On the wrist of a therapy glove a covered box splits one air hose into five lines. This is its lower half. Datum: the box's centre on the cloth; x across the wrist, y to the fingers, z up.

- Cover, 1.8 mm wall, outer corners (±31, -20.5), (±35.5, 1), (±32, 15), (0, 21.5), with radii 3.5, 25, 7 and 78.8. It goes on last. Its two 2.2 x 8 mm screws enter from the ends, heads at (±34, 1, 5.5).
- Distributor, 52 x 9 x 9 mm, centred at (0, -6, 9).
- 6 mm tubes leave it at z = 9: rearward at x = ±22.5, forward at x = ±7.5 and ±22.5. By the front wall these have moved across and up by (0.7, -0.1), (0.8, 3.1), (-0.3, -1.5), (0.8, 1.3), from left to right.
- The distributor's rear barbs reach back to y = -18.5, with 4.2 mm stems as far as the ridge at y = -15.5. A tug on a rear tube must not reach its barb.
- The cloth falls away by 2.6 mm at x = -12, sloping 20 degrees, and by 2.8 mm at x = 18, sloping 14.
- 20,000 a year.

The tray follows the cover's inside with 0.15 mm of play. It is 9 mm high, so each tube drops into an open notch from above and the cover closes over it. The notches are 7.2 mm wide for 6 mm tubes. The front ones follow their tubes across and up, since a straight row would bite into those that have already turned.

Low ribs with a pocket of 52.3 x 9.3 mm locate the distributor. Behind it, two ribs cradle the rear tubes in 5.6 mm half rounds. With matching ribs above, they pinch each tube onto the stem of its barb, behind the ridge, where 0.7 mm is left for its 1 mm wall. The pinch keeps the tube from slipping off over the ridge, but a tug still reaches the barb, so that need is missed. To meet it, tray and cover must reach 6 mm further back, and the ribs of both must move to y = -21, behind the barbs' ends. There each tube needs a 4 mm sleeve inside, or the ribs would only dent it; half rounds of 5.4 mm then leave its wall the same 0.7 mm.

The floor is sewn down through 15 holes in three rows, 30 mm from first to last. Under the outer rows, two runners reach down to the round of the wrist at its own slopes; without them the stitches would bend the floor. Each end has a solid boss for its screw, with a 1.75 mm pilot. It is injection moulded in ABS with a 1.6 mm floor and 1.4 mm walls, which thin to 1.24 mm at the rim.

CAD program (FreeCAD, mm):

```python
"""Manifold tray."""

from math import cos, radians, tan
import FreeCAD as App
import Part
from FreeCAD import Vector

DRAFT = 0.7
COVER_CORNERS = [(31, -20.5, 3.5), (35.5, 1, 25), (32, 15, 7), (0, 21.5, 120)]  # right half: x, y, radius; the last comes out at 78.8, since an arc takes at most 0.49 of a side
COVER_H = 18.5
COVER_WALL = 1.8
COVER_DRAFT = 1
TRAY_H, TRAY_WALL, TRAY_FLOOR, TRAY_PLAY = 9, 1.4, 1.6, 0.15
STITCH_HOLES, STITCH_D = [(x, y) for x in (-12, 3, 18) for y in (-9, -3, 3, 7.5, 12)], 1.5
RUNNERS, RUNNER_W, RUNNER_Y, RUNNER_L = [(-12, 2.6, -20), (18, 2.8, 14)], 3.6, 1.5, 25  # under the outer rows, down to the round of the wrist: x, depth, slope
GRIP_D, GRIP_Y = 5.6, -13.6  # ribs in tray and cover pinch hose and thumb line behind the ridges of their barbs
PORT_H, PORT_PITCH, NOTCH_W, NOTCH_FROM, NOTCH_DROP = 9, 15, 7.2, 12, 0.6
FEED_SHIFTS = [(1, 0), (0.8, 3.7), (-0.3, -1.5), (0.9, 1.4)]  # how far each finger's feed tube has run across and up from its barb where it leaves the cover
TRAY_SHARE = 0.6  # of that shift, by which the tray's notches follow the tubes; their width and drop make room for the rest
GALLERY_L = 52
GALLERY_W = 9
GALLERY_H = 9
GALLERY_Y = -6
SIDE_SCREW_X, SIDE_SCREW_Y, SIDE_SCREW_Z = 34, 1, 5.5
SIDE_PILOT = 1.75
EAR_L = 8
EAR_W = 4.6
RIB_T = 1.3
NEST = 0.15


def rounded(corners, inset):
    """A wire from corners (x, y, radius), moved inward by inset."""
    ends, edges = [], []
    for before, (x, y, r), after in zip(corners[-1:] + corners[:-1], corners, corners[1:] + corners[:1]):
        at = Vector(x, y, 0)
        a, b = (Vector(p[0], p[1], 0) - at for p in (before, after))
        half = a.getAngle(b) / 2
        reach = min(r / tan(half), 0.49 * a.Length, 0.49 * b.Length)
        a.normalize()
        b.normalize()
        centre = at + (a + b).normalize() * (reach / cos(half))
        radius = reach * tan(half) - inset
        ends.append([centre + (p - centre).normalize() * radius for p in (at + a * reach, at, at + b * reach)])
    for this, following in zip(ends, ends[1:] + ends[:1]):
        edges.append(Part.Arc(*this).toShape())
        edges.append(Part.makeLine(this[-1], following[0]))
    return Part.Wire(edges)


def rectangle(length, width, inset):
    x, y = length / 2 - inset, width / 2 - inset
    return Part.makePolygon([Vector(-x, -y, 0), Vector(x, -y, 0), Vector(x, y, 0), Vector(-x, y, 0), Vector(-x, -y, 0)])


def slot(length, width, inset):
    """A slot along x, length over all."""
    x, r = (length - width) / 2, width / 2 - inset
    return Part.Wire([
        Part.makeLine(Vector(-x, -r, 0), Vector(x, -r, 0)),
        Part.Arc(Vector(x, -r, 0), Vector(x + r, 0, 0), Vector(x, r, 0)).toShape(),
        Part.makeLine(Vector(x, r, 0), Vector(-x, r, 0)),
        Part.Arc(Vector(-x, r, 0), Vector(-x - r, 0, 0), Vector(-x, -r, 0)).toShape(),
    ])


def drafted(outline, base, height, draft):
    """A solid from outline(inset) at base, up or down by height, narrowing by the draft angle."""
    start, end = outline(0), outline(abs(height) * tan(radians(draft)))
    start.translate(Vector(0, 0, base))
    end.translate(Vector(0, 0, base + height))
    return Part.makeLoft([start, end], True, True)


def both_sides(points):
    return points + [(-x, *rest) for x, *rest in points[::-1]]


FRONT_PORTS = [(k - 1.5) * PORT_PITCH for k in range(4)]
REAR_PORTS = FRONT_PORTS[::3]  # thumb line, hose
GALLERY_FLOOR = PORT_H - GALLERY_H / 2


def cover_outline(inset):
    sides = both_sides(COVER_CORNERS[:-1])
    return rounded(sides[:3] + COVER_CORNERS[-1:] + sides[3:], inset)


def notches(height, mouth, share=1):
    """The ways of the six tubes through a wall, round about that height and open toward the mouth. The front ones follow their tubes by that share of the shift."""
    front = [(x + share * across, height + share * up) for x, (across, up) in zip(FRONT_PORTS, FEED_SHIFTS)]
    ways = []
    for centres, way in ((front, 1), ([(x, height) for x in REAR_PORTS], -1)):
        y = way * NOTCH_FROM
        for x, z in centres:
            r = NOTCH_W / 2
            wide = r + (mouth - z) * tan(radians(3))
            left, right = Vector(x - r, y, z), Vector(x + r, y, z)
            profile = Part.Wire([
                Part.Arc(left, Vector(x, y, z - r), right).toShape(),
                Part.makeLine(right, Vector(x + wide, y, mouth)),
                Part.makeLine(Vector(x + wide, y, mouth), Vector(x - wide, y, mouth)),
                Part.makeLine(Vector(x - wide, y, mouth), left),
            ])
            ways.append(Part.Face(profile).extrude(Vector(0, way * NOTCH_FROM, 0)))
    return ways


def hose_grips(base):
    """Two ribs from a floor to the middle of the rear tubes, each with half of the grip."""
    ribs = []
    for x in REAR_PORTS:
        rib = drafted(lambda inset: rectangle(GRIP_D + 2 * RIB_T + 0.4, RIB_T + 0.2, inset), base, PORT_H - base - NEST, 0.5)
        rib.translate(Vector(x, GRIP_Y, 0))
        ribs.append(rib.cut(Part.makeCylinder(GRIP_D / 2, 2 * RIB_T, Vector(x, GRIP_Y - RIB_T, PORT_H), Vector(0, 1, 0))))
    return ribs


inset = COVER_WALL + TRAY_PLAY
tray = drafted(lambda more: cover_outline(inset + more), 0, TRAY_H, COVER_DRAFT)

# The pocket leaves an ear for the screw at each end
pocket = drafted(lambda more: cover_outline(inset + TRAY_WALL + more), TRAY_H, TRAY_FLOOR - TRAY_H, DRAFT)
for way in (-1, 1):
    ear = drafted(lambda more: slot(2 * EAR_L, EAR_W, -more), TRAY_H, TRAY_FLOOR - TRAY_H, DRAFT)
    ear.translate(Vector(way * SIDE_SCREW_X, SIDE_SCREW_Y, 0))
    pocket = pocket.cut(ear)
tray = tray.cut(pocket)

# Ribs that carry the gallery
gallery = Part.makeBox(
    GALLERY_L + 2 * NEST, GALLERY_W + 2 * NEST, GALLERY_H,
    Vector(-GALLERY_L / 2 - NEST, GALLERY_Y - GALLERY_W / 2 - NEST, GALLERY_FLOOR),
)
for x, length, width in (
    (-PORT_PITCH, RIB_T, GALLERY_W + 5),
    (PORT_PITCH, RIB_T, GALLERY_W + 5),
    (-GALLERY_L / 2, 5, RIB_T),
    (GALLERY_L / 2, 5, RIB_T),
):
    rib = drafted(lambda more: rectangle(length, width, more), TRAY_FLOOR, GALLERY_FLOOR - TRAY_FLOOR + 2, DRAFT)
    rib.translate(Vector(x, GALLERY_Y, 0))
    tray = tray.fuse(rib.cut(gallery))

for notch in notches(PORT_H - NOTCH_DROP, COVER_H, TRAY_SHARE):
    tray = tray.cut(notch)
for grip in hose_grips(TRAY_FLOOR - 0.5):
    tray = tray.fuse(grip)

for x, depth, slope in RUNNERS:
    runner = drafted(lambda more: slot(RUNNER_L, RUNNER_W, more), 0, -2 * depth, DRAFT)
    runner.rotate(Vector(0, 0, 0), Vector(0, 0, 1), 90)
    runner.translate(Vector(x, RUNNER_Y, 0))
    above = Part.makeBox(40, 60, 20, Vector(-20, -30, 0))
    above.Placement = App.Placement(Vector(x, 0, -depth), App.Rotation(Vector(0, 1, 0), slope)) * above.Placement
    tray = tray.fuse(runner.common(above))
tray = tray.removeSplitter()

for x, y in STITCH_HOLES:
    tray = tray.cut(Part.makeCone(STITCH_D / 2, STITCH_D / 2 - 0.1, TRAY_H, Vector(x, y, TRAY_FLOOR), Vector(0, 0, -1)))
for way in (-1, 1):
    start = Vector(way * SIDE_SCREW_X - EAR_L - 1, SIDE_SCREW_Y, SIDE_SCREW_Z)
    tray = tray.cut(Part.makeCylinder(SIDE_PILOT / 2, 2 * (EAR_L + 1), start, Vector(1, 0, 0)))

result = tray.removeSplitter()
Part.show(result)
```
